At each end of a demolition machine, two upright steel plates form a housing for a pair of folding legs. I need the piece that closes the housing's top in the middle, keeps rubble off the hoses inside and ties the plates together.

Measure from the machine's centreline and the floor. The plates' facing sides are 104 mm apart, and their top edge is 486 mm up near the centreline. Hinge tubes of 25 mm diameter cross the gap 118 mm either side, at 495 mm height; leave room to weld round them. People will step on this piece, so allow 1 kN at its middle. It lives outdoors under falling concrete. Quantity: 400 a year.

A flat plate does this job. I cut it by laser from 6 mm S355, the same steel as the housing, and weld it in.

Its width is the full 104 mm between the plates, so it also sets their spacing during welding. It is 208 mm long and ends 104 mm from the centreline. That leaves under 7 mm to each hinge tube, so only grit gets past. A plate of 172 mm would leave about 20 mm, and stones of up to that size would fall through onto the hoses. The tubes run through both plates and stand 9 mm out of them, so there is room to weld right round them on the outside. The roof is welded in first, while its seams are open to the torch, and then the tubes are slid in.

Set with its top 4 mm below the plates' edge, it leaves a corner for a fillet weld along each side, and the weld doesn't stand proud.

A 1 kN step at mid-span gives 1000 N × 104 mm / 4 = 26 N m. On a section of 208 x 6 mm that is 21 MPa, so the thickness is there for falling rubble rather than for feet. It needs no holes or bends.

The part in FreeCAD (millimetres):

```python
"""Housing roof. x runs across the machine from its centreline, y from midway between the plates; z = 0 is the underside, 476 mm above the floor."""

import FreeCAD as App
import Part
from FreeCAD import Vector


HOUSING_Y = 52


def both(value):
    return (-value, value)


def block(xs, ys, zs):
    """A block between the given limits."""
    return Part.makeBox(xs[1] - xs[0], ys[1] - ys[0], zs[1] - zs[0], Vector(xs[0], ys[0], zs[0]))


result = block(both(104), both(HOUSING_Y), (0, 6))  # its ends stop 6.6 short of the hinge tubes, to keep stones out
Part.show(result)
```
